Please design the floor of a tower cabinet that weighs 252 kg loaded. It ties four corner uprights together and passes their load to the feet. On an uneven floor two diagonal feet may carry everything, 1,240 N each.

Datum: floor, centreline, front of the frame.
- Uprights: inner side faces at ±162 mm, 50 mm deep at front and rear of a 700 mm frame. Their front and rear legs reach in to ±137.5. Each has two 4.2 mm rivet holes in its side, 18 and 38 mm from the frame's front or rear, 48 mm up.
- Feet: M12 self-clinching nuts for a 17 mm hole, at ±140, 32 mm from front and rear.
- Castors: seat 67 mm above the floor, centred at ±140, 95 mm from front and rear, two M6 screws each, 64 mm apart front to back.
- Floor bracket: three M8 bolts in the front face, at 0 and ±119.5, 54 mm up.
- Free height: 25 to 74 mm above the floor.

Dry indoor rooms. 2,000 a year.

The base has to hold threads for castors and bracket and stay flat between four corners. I make it from 3 mm galvanised steel, punched and folded into an inverted pan with its top at 70 mm and 40 mm flanges on all four sides. The corners stay open, so nothing needs welding.

The side flanges lie inside the uprights and take two 4 mm rivets at each corner. If two diagonal corners carry everything, their four rivets share 252 × 9.81 = 2,470 N, about 620 N each.

Threads are tapped in drawn collars, which saves loose nuts. The M8 collars add 2.8 mm, for 5.8 mm of thread. The M6 collars rise only 1.5 mm above the top face, to 71.5 mm, and give 4.5 mm of thread. The front and rear flanges stop at ±137, between the uprights' legs. Four plain 17 mm holes take the clinch nuts of the feet.

CAD program (OpenSCAD, mm):

```openscad
// Base.

$fn = 96;

DEPTH = 700;
T = 1.5;
PLATE = 3;
POST = 163.5;
OPENING = 137.5;
INNER = POST - T;
BASE = 70;
TRACK = 140;
CASTOR_HOLES = [-32, 32];
BOTTOM = 30;
eps = 0.01;

function grid(first, second) = [for (a = first, b = second) [a, b]];
function both(size, middle = 0) = [middle - size, middle + size];

CASTORS = grid(both(TRACK), [95, DEPTH - 95]);
FEET = grid(both(TRACK), [32, DEPTH - 32]);
CORNERS_Y = [18, 38, DEPTH - 38, DEPTH - 18];
BASE_RIVETS = grid(CORNERS_Y, [48]);
BRACKET_BOLTS = grid([54], [-119.5, 0, 119.5]);
CASTOR_SCREWS = [for (p = CASTORS, step = CASTOR_HOLES) [p.x, p.y + step]];

// Rectangle with its two upper corners rounded.
module arch(width, bottom, top, r) {
    hull() {
        translate([-width / 2, bottom])
            square([width, top - r - bottom]);
        for (x = both(width / 2 - r))
            translate([x, top - r])
                circle(r);
    }
}

// Channel of plate along y, open downwards; the inside radius is the thickness.
module fold(width, length) {
    rotate([90, 0, 0])
        linear_extrude(length, center = true)
            difference() {
                arch(width, BOTTOM, BASE, 2 * PLATE);
                arch(width - 2 * PLATE, BOTTOM - eps, BASE - PLATE, PLATE);
            }
}

// Tapped collars standing on a face of the sheet.
module tap(origin, turn, points, m, t, most = 3) {
    height = min(most, 0.2 * m + 0.4 * t);
    difference() {
        union() {
            children();
            translate(origin) rotate(turn)
                for (p = points)
                    translate([p.x, p.y, -eps])
                        cylinder(h = height + eps, d = m + t);
        }
        translate(origin) rotate(turn)
            for (p = points)
                translate(p)
                    cylinder(h = 2 * (t + height), d = m, center = true);
    }
}

module sides() {
    fold(2 * INNER, DEPTH - 12);
}

module ends() {
    rotate([0, 0, 90])
        fold(DEPTH, 2 * (OPENING - 0.5));
}

module base() {
    difference() {
        translate([0, DEPTH / 2, 0]) {
            sides();
            ends();
        }

        for (p = BASE_RIVETS)
            translate([0, p.x, p.y])
                rotate([0, 90, 0])
                    cylinder(h = 2 * POST, d = 4.2, center = true);

        for (p = FEET)
            translate([p.x, p.y, BASE])
                cylinder(h = 12, d = 17, center = true);
    }
}

// these collars face the dies
tap([0, 0, BASE], [0, 0, 0], CASTOR_SCREWS, 6, PLATE, most = 1.5)
    tap([0, PLATE, 0], [0, -90, -90], BRACKET_BOLTS, 8, PLATE)
        base();
```
